A robot hand turns on a ball bearing of 70 x 90 x 10 mm, whose inner ring is 75.6 mm across outside. This part holds that ring from below, against a disc above it, and takes the drive.

Measure from the turning axis. The drive is a 6 mm pin on a servo arm, 20 mm in front of the axis when the hand is centred. The servo stalls at 1 N m. Its axis and the bearing's may be a millimetre apart, and the servo must carry no weight. The hand turns 135° each way.

A bundle of leads, 3.5 mm wide from left to right, rises through the middle. It doesn't turn at this level, and stays straight behind the axis, within 24 mm of it. The fixed plate round this part has an 84 mm bore. The forearm above stands on four M3 pillars, 33.45 mm from the axis at 32° to either side of the left-right line. Their screws come up through this part. We make 400 hands a year.

The pin has to turn this disc without locating it. I give it a radial slot, 6.2 mm wide and 9.2 mm long, so the pin, pressed against one side of it, floats 1.5 mm each way along the radius and freely up and down. At stall it pushes with 1 N m / 20 mm = 50 N.

The slot sits in a tongue 16 mm wide that points inward from the ring, with 4.9 mm of material on each side. The rest of the middle is open to 52 mm for the leads. At 135° of turn the tongue's middle is still 45° away from theirs, and its side clears them by 20 mm x sin 45° - 8 mm - 1.75 mm = 4.4 mm.

Outside, the disc is 78 mm: it covers the inner ring and stays 3 mm clear of the fixed plate. Four clamping screws share the pillars' circle. At 33.45 mm radius their M3 shanks come within 0.05 mm of the bearing's bore and centre it. Each shank also has 0.3 mm of play in its 3.6 mm hole, so the ring may sit 0.35 mm / cos 45° = 0.5 mm off the disc's centre. With the millimetre between the axes that makes 1.5 mm, which the pin's float just takes, with nothing to spare.

It is laser-cut from 5 mm acrylic, with 3 mm radii where the tongue joins the ring.

CAD program (FreeCAD, mm):

```python
"""Lower disc."""

import math
import FreeCAD as App
import Part
from FreeCAD import Vector

HEAVY = 5
CLEAR = {2: 2.4, 2.5: 2.9, 3: 3.6, 4: 4.3}
BEARING_BORE = 70
DISC_D = 78
DISC_SCREW_R = BEARING_BORE / 2 - 1.55  # the M3 shanks centre the inner ring
FOREARM_POST_ANGLE = 32
LOWER_BORE = 52
DOG_R = 20
DOG_D = 6
DOG_PLAY = 0.2
DOG_FLOAT = 1.5
TONGUE_W = 16
TONGUE_FILLET = 3


def polar(r, degrees, centre=(0, 0)):
    return (centre[0] + r * math.cos(math.radians(degrees)), centre[1] + r * math.sin(math.radians(degrees)))


DISC_SCREWS = [polar(DISC_SCREW_R, a) for a in range(45, 360, 90)]
FOREARM_POSTS = [polar(DISC_SCREW_R, a + s * FOREARM_POST_ANGLE) for a in (0, 180) for s in (1, -1)]
DOG = (0, -DOG_R)


def lower_opening():
    """The bore, less the tongue that carries the dog slot."""
    bore_r = LOWER_BORE / 2
    half = TONGUE_W / 2

    # Fillet between the tongue's straight side and the bore
    cx = half + TONGUE_FILLET
    cy = -math.sqrt((bore_r - TONGUE_FILLET) ** 2 - cx ** 2)
    bore_angle = math.degrees(math.atan2(cy, cx))
    bx, by = polar(bore_r, bore_angle)
    mx, my = polar(TONGUE_FILLET, (bore_angle - 180) / 2, (cx, cy))

    edges = [
        Part.Arc(Vector(bx, by, 0), Vector(mx, my, 0), Vector(half, cy, 0)).toShape(),
        Part.LineSegment(Vector(half, cy, 0), Vector(half, -DOG_R, 0)).toShape(),
        Part.Arc(Vector(half, -DOG_R, 0), Vector(0, half - DOG_R, 0), Vector(-half, -DOG_R, 0)).toShape(),
        Part.LineSegment(Vector(-half, -DOG_R, 0), Vector(-half, cy, 0)).toShape(),
        Part.Arc(Vector(-half, cy, 0), Vector(-mx, my, 0), Vector(-bx, by, 0)).toShape(),
        Part.Arc(Vector(-bx, by, 0), Vector(0, bore_r, 0), Vector(bx, by, 0)).toShape(),
    ]
    return Part.Face(Part.Wire(edges)).extrude(Vector(0, 0, HEAVY))


def dog_slot():
    x, y = DOG
    r = (DOG_D + DOG_PLAY) / 2
    top = y + DOG_FLOAT
    bottom = y - DOG_FLOAT
    edges = [
        Part.LineSegment(Vector(x + r, bottom, 0), Vector(x + r, top, 0)).toShape(),
        Part.Arc(Vector(x + r, top, 0), Vector(x, top + r, 0), Vector(x - r, top, 0)).toShape(),
        Part.LineSegment(Vector(x - r, top, 0), Vector(x - r, bottom, 0)).toShape(),
        Part.Arc(Vector(x - r, bottom, 0), Vector(x, bottom - r, 0), Vector(x + r, bottom, 0)).toShape(),
    ]
    return Part.Face(Part.Wire(edges)).extrude(Vector(0, 0, HEAVY))


disc = Part.makeCylinder(DISC_D / 2, HEAVY)
disc = disc.cut(lower_opening())
disc = disc.cut(dog_slot())
for x, y in DISC_SCREWS + FOREARM_POSTS:
    disc = disc.cut(Part.makeCylinder(CLEAR[3] / 2, HEAVY, Vector(x, y, 0)))

result = disc
Part.show(result)
```
